The forearm of a palletizing robot turns on the elbow and carries the wrist. Datum: elbow axis, middle plane, forearm level.

At the elbow it runs on two taper roller bearings, 55 x 100 x 22.75 mm, with 10 mm seals outside them, between the lower arm's prongs, whose faces are at ±86 mm. A drive link is pinned 380 mm behind, and the wrist 1,000 mm ahead. Both have hubs 72 mm wide on 50 mm pins, with a 62 mm washer and nut on the near side, and on the far side a flange with four M6 screws on a 66 mm circle. A cover over the wrist's nut has four M6 screws on a 92 mm circle.

The wrist stays level while the forearm swings from 20° above level to 120° below, and a few degrees further on its buffer. On the far side the wrist has a horn with a 114 mm hub, 365 mm ahead of the wrist's pin and 224 mm above it, which reaches in to 42 mm from the middle plane. At the lowest it comes down over the beam.

Wrist and payload weigh 158 kg; the drive's peak is 7,800 N m. The lower arm folds up to 27° from the forearm's front and 22° from its tail, on its underside. Its stop buffers strike there at x = -290 to -185 and 300 to 380.

An air tube and a signal lead, 10 and 7 mm, must run to the wrist protected. A connector block, 54 x 48 mm, sits on the near side, 80 mm ahead of the elbow and 108 mm above it, on two M5 screws 38 mm apart; the 26 mm plug of its lead must pass through the wall behind it. The shoulder lifts this part at arm's length, so keep it under 30 kg. 150 a year.

At under 30 kg, a beam nearly 1.4 m long between its end pins has to be hollow and light. I cast it in A356 aluminium with sand cores, about 26 kg; the same shape in iron would be near 70. The box also shelters the tube and the lead, but only to x = 850. There they leave by a hole in the far side and loop to the wrist in the open, so this loop needs a 19 mm braided sleeve round both.

From the tail's fork to x = 300 the beam stands above the line of its pins, with its underside almost on that line; from there the underside slopes to 57 mm below it at the wrist. This leaves the lower arm room to fold. It is deep at the elbow and tapers to the wrist, as the bending does. Side walls are mostly 9 mm, and the floor is thickened where the buffers strike.

An oval window in each side opens the box at x = 512. There the drive's peak leaves 7,800 × 0.488 = 3,800 N m, about 23 MPa if top and floor take it alone.

The elbow hub is 166 mm wide, 3 mm clear of each prong, with one plain 100 mm bore and two circlip grooves. Both ends are forks with an 80 mm gap, 4 mm clear of each hub, and near-side counterbores for the nuts.

The model, in CadQuery:

```python
"""Forearm. Origin on the elbow axis in the middle plane; X toward the wrist, Y up, Z toward the near side."""

import math
import cadquery as cq

FOREARM = 1000
CRANK = 380
DRAFT = 1.2
TIGHT_BORE = 0.02  # grip of a bearing's outer ring, N7; the inner rings slide on, g6, and are clamped
LEAD_IN = 0.8
SMALL_SEAT = 50  # under the seal's lip
LARGE_BORE, LARGE_WIDE, LARGE_SEAL, LARGE_CLIP, LARGE_GROOVE = 100, 22.75, 10, 3, (103.5, 3.15)  # 30211, DIN 472 100; groove: diameter, width
SEAL_GAP = 2  # between a seal and its bearing
FORK = (40, 70)  # a fork's inner and outer faces, from the middle
NUT_ROOM = (76, 53)  # counterbore in a fork's near lug: diameter, floor
PIN_CIRCLE = 66
ELBOW_HUB = 83
NIPPLE_AT, NIPPLE_HOLE = (-16, -20, 80), (8, 35)  # greases the elbow: angle, side, radius; depth of its thread and its hole
RELIEFS_AT = [(-120, side * 69.5, 79) for side in (1, -1)]  # old grease leaves by a valve between each bearing and its seal; the other pivots are packed for life
WRIST_COVER_CIRCLE = 92
FOREARM_WALL, PANEL_DEPTH, FOREARM_FLOOR = 9, 8, -1
FOREARM_HALF = (62, 77)  # along the beam, at the elbow
TAIL_FACE = 76
WINDOW = (512, 55, 118, 48)
BLOCK_AT, BLOCK, BLOCK_FACE, BLOCK_HOLES = (80, 108), (54, 48, 42), 80, 38
BLOCK_WAY = (28, 36)  # a slot under the block, which passes the plug of its made-up lead beside the wrist's lead
HOSE_HOLE = (850, 12, 32)  # in the far side
ANVILS = [(-290, -185, 27), (300, 380, 21)]  # the floor is thick where the elbow's buffers strike: from, to, height
TIE_SPAN = 24
FOREARM_TIE = (720, 44)
FLOOR_TIES = (190, 220)
FLOOR_SLOT = (94, 64, -129)  # the leads come in behind the hub, clear of its edges: size, place
HORN_RELIEFS = [((608, 208), 120, -38), ((880, 117), 70, -28)]  # in the far top edge, for the hub and root of the wrist's horn when the forearm overruns its lowest place: centre, radius, floor


class Round(tuple):
    """A circle (x, y, r) that an outline runs about."""


def outline(nodes, z=0, by=0):
    """The edges through nodes, anticlockwise, grown by an offset: a corner (x, y) or (x, y, radius), or a Round that the outline runs about (r < 0: hollow)."""
    count, runs, edges = len(nodes), [], []
    wrap = [n[2] if isinstance(n, Round) else 0 for n in nodes]
    for k in range(count):
        a, b = cq.Vector(*nodes[k][:2], z), cq.Vector(*nodes[(k + 1) % count][:2], z)
        ra, rb = wrap[k], wrap[(k + 1) % count]
        heading = math.atan2(b.y - a.y, b.x - a.x) + math.asin((ra - rb) / (b - a).Length)
        way = cq.Vector(math.cos(heading), math.sin(heading), 0)
        out = cq.Vector(way.y, -way.x, 0)
        runs.append([a + out * (ra + by), b + out * (rb + by), way, heading])
    for k, node in enumerate(nodes):
        if not wrap[k]:
            turn = math.remainder(runs[k][3] - runs[k - 1][3], 2 * math.pi)
            radius = node[2] if len(node) > 2 else 0
            radius = max(radius + by * math.copysign(1, turn), 0)
            back = radius * math.tan(abs(turn) / 2) - by * math.tan(turn / 2)
            runs[k - 1][1] = runs[k - 1][1] - runs[k - 1][2] * back
            runs[k][0] = runs[k][0] + runs[k][2] * back
    for before, run in zip(runs[-1:] + runs, runs):
        if (before[1] - run[0]).Length > 1e-6:
            edges.append(cq.Edge.makeTangentArc(before[1], before[2], run[0]))
        edges.append(cq.Edge.makeLine(run[0], run[1]))
    return edges


def face_of(edges):
    return cq.Face.makeFromWires(cq.Wire.assembleEdges(edges))


def placed(nodes, at, turn=0):
    c, s = math.cos(math.radians(turn)), math.sin(math.radians(turn))
    return [(at[0] + x * c - y * s, at[1] + x * s + y * c, r) for x, y, r in nodes]


def tile(wide, high, r, at=(0, 0), turn=0):
    return placed([(x * wide / 2, y * high / 2, r) for x, y in ((1, -1), (1, 1), (-1, 1), (-1, -1))], at, turn)


def rounded_end(solid, z0, z1, edge):
    return cq.Workplane(obj=solid).edges(">Z" if z1 > z0 else "<Z").fillet(edge).val() if edge else solid


def pad(nodes, z0, z1, edge=0, draft=DRAFT, by=0):
    """A drafted prism, full size at z0; edge rounds its far end."""
    inset = abs(z1 - z0) * math.tan(math.radians(draft))
    near, far = outline(nodes, z0, by), outline(nodes, z1, by - inset)
    faces = [face_of(near), face_of(far)]
    for a, b in zip(near, far):
        if a.geomType() == "LINE":
            corners = [a.startPoint(), a.endPoint(), b.endPoint(), b.startPoint()]
            faces.append(cq.Face.makeFromWires(cq.Wire.makePolygon(corners, close=True)))
        else:
            # a rounded corner is part of a cone
            centre = a.arcCenter()
            corners = [centre, a.startPoint(), b.startPoint(), cq.Vector(centre.x, centre.y, z1)]
            profile = cq.Face.makeFromWires(cq.Wire.makePolygon(corners, close=True))
            axis = (a.startPoint() - centre).cross(a.tangentAt(0)).normalized()
            sector = cq.Solid.revolve(profile, math.degrees(a.Length() / a.radius()), centre, centre + axis)
            faces.append(cq.Workplane(obj=sector).faces("%CONE").val())
    solid = cq.Solid.makeSolid(cq.Shell.makeShell(faces)).fix()
    return rounded_end(solid, z0, z1, edge)


def boss(r, z0, z1, at=(0, 0), edge=0):
    """A drafted disc, full size at z0; edge rounds its far end."""
    high = abs(z1 - z0)
    far = r - high * math.tan(math.radians(DRAFT))
    solid = cq.Solid.makeCone(r, far, high, cq.Vector(*at, z0), cq.Vector(0, 0, math.copysign(1, z1 - z0)))
    return rounded_end(solid, z0, z1, edge)


def prism(nodes, z0, z1, edge=0, by=0):
    solid = cq.Solid.extrudeLinear(face_of(outline(nodes, z0, by)), cq.Vector(0, 0, z1 - z0))
    return cq.Workplane(obj=solid).edges("<Z or >Z").fillet(edge).val() if edge else solid


def upright(nodes, y0, y1):
    """A plan, drawn in X and Z, raised along Y."""
    return prism(nodes, -y1, -y0).rotate(cq.Vector(0, 0, 0), cq.Vector(1, 0, 0), 90)


def mirrored_plan(*half):
    """A plan from its near half, given from the front backward."""
    return [*half, *((n[0], -n[1], *n[2:]) for n in reversed(half))]


def polar(r, angle, at=(0, 0)):
    return at[0] + r * math.cos(math.radians(angle)), at[1] + r * math.sin(math.radians(angle))


def ring(d, count, first=0, at=(0, 0)):
    return [polar(d / 2, first + 360 * k / count, at) for k in range(count)]


def turned(points, *profile, plane=cq.Plane.XY()):
    """Solids of revolution about Z from (diameter, z) points, one at each point."""
    tool = cq.Workplane("XZ").polyline([(d / 2, z) for d, z in profile]).close().revolve(360, (0, 0, 0), (0, 1, 0)).val()
    return cq.Compound.makeCompound([tool.moved(plane.location * cq.Location((x, y, 0))) for x, y in points])


def holes(points, d, z0, z1, plane=cq.Plane.XY()):
    return cq.Workplane(plane).workplane(offset=z0).pushPoints(points).circle(d / 2).extrude(z1 - z0)


COARSE = {3: 0.5, 4: 0.7, 5: 0.8, 6: 1.0, 8: 1.25, 10: 1.5, 12: 1.75, 16: 2.0, 20: 2.5}


def blind(points, d, face, depth, plane=cq.Plane.XY()):
    """Tapped blind holes from the face at z = face; a negative depth runs toward -Z. They are drilled two pitches deeper."""
    way = math.copysign(1, depth)
    core = d - COARSE[d]
    end = face + depth + way * 2 * COARSE[d]
    return turned(points, (0, face - way), (d, face - way), (d, face + depth), (core, face + depth), (core, end), (0, end + way * 0.3 * core), plane=plane)


def bored(at, d, z0, z1, through=True):
    """A bore from z0 to z1, with a lead-in at each open mouth."""
    way = math.copysign(LEAD_IN, z1 - z0)
    first = [(0, z0 - way), (d + 4 * LEAD_IN, z0 - way), (d, z0 + way)]
    last = [(d, z1 - way), (d + 4 * LEAD_IN, z1 + way), (0, z1 + way)] if through else [(d, z1), (0, z1)]
    return turned([at], *first, *last)


tail, wrist = (-CRANK, 0), (FOREARM, 0)

forearm_outline = [
    Round((-CRANK, 0, 60)), (-304, FOREARM_FLOOR, 24), (300, FOREARM_FLOOR, 2000), Round((FOREARM, 0, 57)),
    (800, 79, 1500), (300, 158, 2000), (-176, 198, 230), (-290, 96, 150),
]
slim, full = FOREARM_HALF
tail_half = FORK[1] - 4
forearm_plan = mirrored_plan((1100, slim), (286, slim, 150), (196, full, 150), (-208, full, 100), (-268, tail_half, 100), (-480, tail_half))
forearm_panel = [(286, 15, 48), (944, -31, 8), Round((FOREARM, 0, -62)), (944, 49, 8), (800, 66, 1500), (286, 141, 48)]
forearm_window = tile(WINDOW[2], WINDOW[3], WINDOW[3] / 2 - 0.5, WINDOW[:2], -5)
arrow_plaque = placed([(49, 0, 5), (30, 19, 8), (-30, 19, 8), (-49, 0, 5), (-30, -19, 8), (30, -19, 8)], (153, 87), 90)

# The casting's skin, drafted both ways from the middle plane, with its rims rounded
forearm = (
    cq.Workplane(obj=pad(forearm_outline, 0, 90))
    .union(pad(forearm_outline, 0, -90))
    .intersect(upright(forearm_plan, -100, 250))
)
forearm = forearm.edges("not |Y").filter(lambda e: abs(e.Center().z) > 60).fillet(8)
forearm = forearm.union(boss(80, 0, ELBOW_HUB)).union(boss(80, 0, -ELBOW_HUB))
for side in (1, -1):
    forearm = forearm.cut(pad(forearm_panel, side * (FOREARM_HALF[0] + 1), side * (FOREARM_HALF[0] - PANEL_DEPTH), edge=3, draft=15))
    forearm = forearm.union(pad(forearm_window, side * 50, side * (FOREARM_HALF[0] - 4), edge=1.5, draft=10, by=7))
for at, r, floor in HORN_RELIEFS:
    forearm = forearm.cut(boss(r + 1, -FORK[1], floor, at, edge=4))
forearm = (
    forearm
    .union(boss(52, 60, TAIL_FACE, tail))
    .union(boss(48, -60, -FORK[1], tail))
    .union(boss(53, 56, FORK[1], wrist))
    .union(boss(48, -50, -FORK[1], wrist))
    .union(pad(tile(BLOCK[0] + 6, BLOCK[1] + 6, 6, BLOCK_AT), 70, BLOCK_FACE))
    .union(pad(arrow_plaque, FOREARM_HALF[1] - 1, FOREARM_HALF[1] + 3, draft=10))
    .cut(pad(arrow_plaque, FOREARM_HALF[1] + 4, FOREARM_HALF[1] + 0.5, draft=10, by=-5))
)

# The core
wall = FOREARM_WALL
core_half = FOREARM_HALF[1] - wall
core_plan = mirrored_plan((920, 45), (276, 45, 100), (190, core_half, 100), (-206, core_half, 60), (-262, 54, 20), (-275, 30), (-340, 30))
core = (
    cq.Workplane(obj=prism(forearm_outline, -90, 90, by=-wall - 2))
    .intersect(upright(core_plan, -100, 250))
    .cut(prism([(886, -100), (930, -100), (930, 110), (772, 110), (886, 30)], -90, 90))
    .cut(holes([(0, 0)], 128, -90, 90))
    .cut(cq.Workplane("XY").box(115, 300, 180, centered=False).translate((-400, -100, -90)))
)
for at, r, floor in HORN_RELIEFS:
    core = core.cut(holes([at], 2 * (r + wall + 1), -90, floor + wall))
for start, end, high in ANVILS:
    core = core.cut(prism([(start - 20, -10), (end + 20, -10), (end, high, 20), (start, high, 20)], -90, 90))
core = (
    core
    .union(prism([(-480, -90), (-262, -90), (-296, 30, 60), (-330, 110), (-480, 110)], -FORK[0], FORK[0], edge=6))
    .union(prism([(915, -90), (1100, -90), (1100, 100), (812, 100), (915, 27, 30)], -FORK[0], FORK[0], edge=6))
    .union(prism(forearm_window, -100, 100))
    .union(upright(tile(*FLOOR_SLOT[:2], 20, (FLOOR_SLOT[2], 0)), -50, 40))
)
forearm = forearm.cut(core)

# The elbow's bore and its two circlip grooves
forearm = forearm.cut(bored((0, 0), LARGE_BORE - TIGHT_BORE, ELBOW_HUB, -ELBOW_HUB))
groove, groove_wide = LARGE_GROOVE
groove_at = ELBOW_HUB - LARGE_SEAL - SEAL_GAP - LARGE_WIDE - LARGE_CLIP + groove_wide / 2
for z in (groove_at, -groove_at):
    forearm = forearm.cut(holes([(0, 0)], groove, z - groove_wide / 2, z + groove_wide / 2))

# The forks
for at, near in ((tail, TAIL_FACE), (wrist, FORK[1])):
    forearm = (
        forearm
        .cut(bored(at, SMALL_SEAT, -FORK[1], NUT_ROOM[1]))
        .cut(bored(at, NUT_ROOM[0], near, NUT_ROOM[1], through=False))
        .cut(blind(ring(PIN_CIRCLE, 4, 45, at), 6, -FORK[1], 14))
    )
forearm = forearm.cut(blind(ring(WRIST_COVER_CIRCLE, 4, 45, wrist), 6, FORK[1], -14))

# The nipple and the two relief valves
for angle, z, r in (NIPPLE_AT, *RELIEFS_AT):
    plane = cq.Plane(origin=(*polar(r, angle), z), xDir=(0, 0, 1), normal=(*polar(1, angle), 0))
    forearm = forearm.cut(blind([(0, 0)], 6, 0, -NIPPLE_HOLE[0], plane))
    forearm = forearm.cut(holes([(0, 0)], 5, -NIPPLE_HOLE[1], 0, plane))

block_screws = [(BLOCK_AT[0] + x * BLOCK_HOLES / 2, BLOCK_AT[1]) for x in (-1, 1)]
forearm = (
    forearm
    .cut(holes(block_screws, 5, 60, BLOCK_FACE + 1))
    .cut(cq.Workplane("XY", origin=(*BLOCK_AT, BLOCK_FACE)).slot2D(BLOCK_WAY[1], BLOCK_WAY[0], 90).extrude(-20))
    .cut(holes([HOSE_HOLE[:2]], HOSE_HOLE[2], -70, -30))
    .cut(holes(ring(TIE_SPAN, 2, 90, FOREARM_TIE), 6.6, -ELBOW_HUB, -30))
)
for x in FLOOR_TIES:
    plane = cq.Plane(origin=(x, FOREARM_FLOOR, 0), xDir=(0, 0, 1), normal=(0, 1, 0))
    forearm = forearm.cut(holes(ring(TIE_SPAN, 2), 6.6, -1, FOREARM_WALL + 4, plane))

result = forearm
```
